- Closes the wiring room in the underside of a robot arm's foot, which stands on a bench. 1,000 a year.
- Datum: the foot's axis and the bench's face.
- The foot has a recess whose floor is 4.8 mm above the bench. Its outline is a 130 mm circle crossed by a slot of 156 × 32, cut in by arcs of radius 37 about four points, 90 from the axis at 45° to the slot.
- The floor has eight M3 threads, 7 deep, at (±15, ±58) and (±56.5, ±20), with x along the slot.
- A rubber seal on the floor takes 0.8 mm when squeezed.
- Nothing may touch the bench.
- Dust and splashes (IP54); no load but the seal's pressure.

Height decides this part. Of the 4.8 mm, the seal takes 0.8 and a low M3 head 2. A 1.5 mm sheet leaves the heads 0.5 clear of the bench; 2 mm would leave nothing.

The sheet is 5052, laser cut, tumbled and anodised. A thousand a year doesn't call for a stamping tool, and the contour costs the laser nothing extra.

The outline follows the recess about 1 mm inside it: a 128 mm circle, a tongue of 154 × 30, and arcs of radius 38 round the foot's lugs, with corners rounded to 3. That gap takes up the casting's scatter.

Eight holes of 3.4 sit over the threads. Those holes lie 60 mm from the axis, which leaves 2.4 mm of metal to the edge and keeps the screws over the seal.

The part in CadQuery (millimetres):

```python
"""Foot cover. z = 0 is its underside, 2.5 above the bench; the seal lies on its top."""

import math
import cadquery as cq

CLEARANCE = {2.5: 2.9, 3: 3.4, 4: 4.5, 5: 5.5, 6: 6.6, 8: 9}
PAD_AT = 90
PAD_R = 38
COVER_T = 1.5
COVER_R = 64
COVER_W = 30
COVER_END = 77
COVER_SCREWS = [(u * x, v * y) for x, y in ((15, 58), (56.5, 20)) for u in (-1, 1) for v in (-1, 1)]


def polar(r, angle):
    return r * math.cos(math.radians(angle)), r * math.sin(math.radians(angle))


def circle_of(r, count, start=0):
    return [polar(r, start + 360 * k / count) for k in range(count)]


FOOT_PADS = circle_of(PAD_AT, 4, 45)

pads = cq.Workplane("XY").pushPoints(FOOT_PADS).circle(PAD_R).extrude(COVER_T)

result = (
    cq.Workplane("XY")
    .circle(COVER_R)
    .extrude(COVER_T)
    .union(cq.Workplane("XY").rect(2 * COVER_END, COVER_W).extrude(COVER_T))
    .cut(pads)
    .edges("|Z")
    .fillet(3)
    .faces(">Z")
    .workplane(origin=(0, 0, COVER_T))
    .pushPoints(COVER_SCREWS)
    .hole(CLEARANCE[3])
)
```
